A drone's camera turns on three small motors. Your part hangs from the first (yaw) and carries the second (roll). Datum: yaw axis, y rearward, z 0 at the yaw rotor's lower face (mm).

- Yaw rotor: 14 across, spigot 5.4 x 0.8 downward, two 1.24 peg holes at (±5.4, 0), four M1.4 threads at (±3.2, ±3.2).
- Roll motor: 14 across, 7 long, axis fore and aft at z −19, back face at y 11.3. It has four M1.4 threads at ±3.2 and a 4 mm bore, through which the camera's leads pass.
- The roll motor turns a yoke, whose bar lies at y 2.3 to 4.3 and 5.5 above and below the roll axis. It works to ±35° and needs a stop at 40°.
- Yaw works to ±25°. Hull posts, 2.4 across, stand 13.3 from the axis, 22° behind the x axis on both sides, and should stop the arm at about 30°.

The hull's floor is at z 1.5. The camera and yoke weigh under 21 g; each motor gives 5 mN m at most. 50,000 a year.

The two motor faces stand at right angles, so the part is a bracket: a 2 mm plate under the yaw rotor and a 2 mm wall down behind the roll motor. PA6-GF30 keeps it stiff at that thickness. It is injection moulded, with one slide for the roll motor's seat and another for the screw heads behind it.

A 5.44 mm hole fits the rotor's spigot and centres the arm. Two 1.2 mm pegs set its angle, and the screws only clamp. A 4.6 mm hole in the wall continues the motor's bore for the leads.

Two cheeks run from plate to wall and brace the corner. They end 6.3 mm below the datum, where the yoke's bar meets them at 40° of roll, so they are the roll stops as well. The wall's flanks, 7 mm from the middle at the top, meet the hull's posts at about 31° of yaw. No separate stop is needed on either axis.

CAD program (build123d, mm):

```python
"""Yaw arm, in the drone's coordinates: the brief's datum lies at (0, -60, 47), with the axes the same way round."""

import math
from build123d import *

DRAFT = 0.6
SLOPE = math.tan(math.radians(DRAFT))
SMALL_HOLE = 1.6
YAW_Y = -60
PITCH_Y, CAMERA_Z = -73, 28
YOKE_H = 5.5
YOKE_BAR = (15.3, 17.3)
AXIS_MOTOR_R, AXIS_MOTOR_H, AXIS_MOTOR_BORE, AXIS_HOLE = 7, 7, 4, 3.2
AXIS_PILOT, AXIS_PEG, AXIS_PEG_R, PILOT_PLAY = (5.4, 0.8), (1.2, 0.9), 5.4, 0.04  # a spigot centres what a rotor carries, two pegs clock it
YAW_TOP, YAW_T, YAW_W = 47, 2, 5.5
ROLL_STOP, CHEEK_X = 40, (5.3, 6.6)  # the yoke's bar meets the yaw arm's cheeks, which home the roll
ROLL_Y = PITCH_Y + YOKE_BAR[1] + AXIS_MOTOR_H  # the roll motor's seat


def pairs(*points):
    """Each (x, y) and its mirror image."""
    return [(side * x, y) for x, y in points for side in (1, -1)]


def outline(corners, whole=False):
    """A face through (x, y) or (x, y, radius); unless whole, the corners are the right half."""
    corners = list(corners) if whole else [*corners, *((-c[0], *c[1:]) for c in reversed(corners))]
    if sum(a[0] * b[1] - a[1] * b[0] for a, b in zip(corners, corners[1:] + corners[:1])) < 0:
        corners.reverse()
    face = Face(Wire.make_polygon([c[:2] for c in corners]))
    for corner in (c for c in corners if len(c) > 2):
        face = face.fillet_2d(corner[2], [min(face.vertices(), key=lambda v: math.dist((v.X, v.Y), corner[:2]))])
    return face


def oblong(x, y, radius=0):
    return outline([(u, v, radius) if radius else (u, v) for u, v in ((x[0], y[0]), (x[1], y[0]), (x[1], y[1]), (x[0], y[1]))], whole=True)


def tapered(face, z0, z1, draft):
    plain = Solid.extrude(Pos(0, 0, z0) * face, (0, 0, z1 - z0))
    return plain.draft([f for f in plain.faces() if abs(f.normal_at().Z) < 0.5], Plane((0, 0, z0), z_dir=(0, 0, z1 - z0)), draft)


class Peg(BasePartObject):
    """A drafted boss or core pin from its root z0 to its tip z1, where it is d across."""

    def __init__(self, d, z0, z1, draft=DRAFT, mode=Mode.ADD):
        root = d / 2 + abs(z1 - z0) * math.tan(math.radians(draft))
        super().__init__(Solid.make_cone(root, d / 2, abs(z1 - z0), Plane((0, 0, z0), z_dir=(0, 0, z1 - z0))), mode=mode)


class Rib(BasePartObject):
    """A drafted rib or pocket from its root z0 to its tip z1, where it spans x and y."""

    def __init__(self, x, y, z0, z1, draft=DRAFT, mode=Mode.ADD):
        more = abs(z1 - z0) * math.tan(math.radians(draft))
        super().__init__(tapered(oblong((min(x) - more, max(x) + more), (min(y) - more, max(y) + more)), z0, z1, draft), mode=mode)


class Rod(BasePartObject):
    """A cylinder d across, from a to b along an axis."""

    def __init__(self, d, a, b, axis=Axis.Z, mode=Mode.ADD):
        super().__init__(Solid.make_cylinder(d / 2, abs(b - a), Plane(axis.direction * min(a, b), z_dir=axis.direction)), mode=mode)


class Prism(BasePartObject):
    """An outline drawn straight from a to b: (y, z) along X, (x, z) along Y or (x, y) along Z."""

    def __init__(self, face, a, b, axis=Axis.Z, mode=Mode.ADD):
        plane = Plane.YZ if axis == Axis.X else Plane.XZ if axis == Axis.Y else Plane.XY
        super().__init__(Solid.extrude(Pos(axis.direction * a) * (plane * face), axis.direction * (b - a)), mode=mode)


under, back = YAW_TOP - YAW_T, ROLL_Y + YAW_T
with BuildPart() as hanger:
    drop = YAW_TOP - CAMERA_Z + AXIS_MOTOR_R
    Prism(outline([(YAW_W + 1.2, CAMERA_Z - AXIS_MOTOR_R + 0.3, 6.4), (YAW_W + 1.2 + drop * SLOPE, YAW_TOP)]), ROLL_Y, back + 1, Axis.Y)
    Prism(outline([(ROLL_Y - 5, YAW_TOP), (back + drop * SLOPE, YAW_TOP, 2), (back + drop * SLOPE, under - 0.2), (back + drop * SLOPE - 0.15, CAMERA_Z + AXIS_MOTOR_R + 1), (back, CAMERA_Z + AXIS_MOTOR_R), (back, CAMERA_Z - 10), (ROLL_Y - 5, CAMERA_Z - 10)], whole=True), -9, 9, Axis.X, Mode.INTERSECT)
with BuildPart() as yaw:
    add(hanger.part)
    with BuildSketch(Plane.XY.offset(under)):
        with Locations((0, YAW_Y)):
            Circle(AXIS_MOTOR_R)
        add(oblong((-YAW_W - 1.2, YAW_W + 1.2), (YAW_Y, ROLL_Y + 0.2)))
    extrude(amount=YAW_T)
    lean = math.radians(ROLL_STOP)
    stop = CAMERA_Z + (YOKE_H + CHEEK_X[1] * math.sin(lean)) / math.cos(lean)
    for side in (1, -1):
        Rib((side * CHEEK_X[0], side * CHEEK_X[1]), (PITCH_Y + YOKE_BAR[0], ROLL_Y + 0.1), under + 0.1, stop)
    with Locations(*pairs((AXIS_PEG_R, YAW_Y))):
        Peg(AXIS_PEG[0], YAW_TOP, YAW_TOP + AXIS_PEG[1])
    with Locations((0, YAW_Y)):
        with GridLocations(2 * AXIS_HOLE, 2 * AXIS_HOLE, 2, 2):
            Rod(SMALL_HOLE, under, YAW_TOP, mode=Mode.SUBTRACT)
        Rod(AXIS_PILOT[0] + PILOT_PLAY, under, YAW_TOP, mode=Mode.SUBTRACT)
    with Locations((0, 0, CAMERA_Z)):
        Rod(AXIS_MOTOR_BORE + 0.6, ROLL_Y, back + 1, Axis.Y, Mode.SUBTRACT)
        with Locations(*((u * AXIS_HOLE, 0, v * AXIS_HOLE) for u in (1, -1) for v in (1, -1))):
            Rod(SMALL_HOLE, ROLL_Y, back + 1, Axis.Y, Mode.SUBTRACT)

result = yaw.part
```
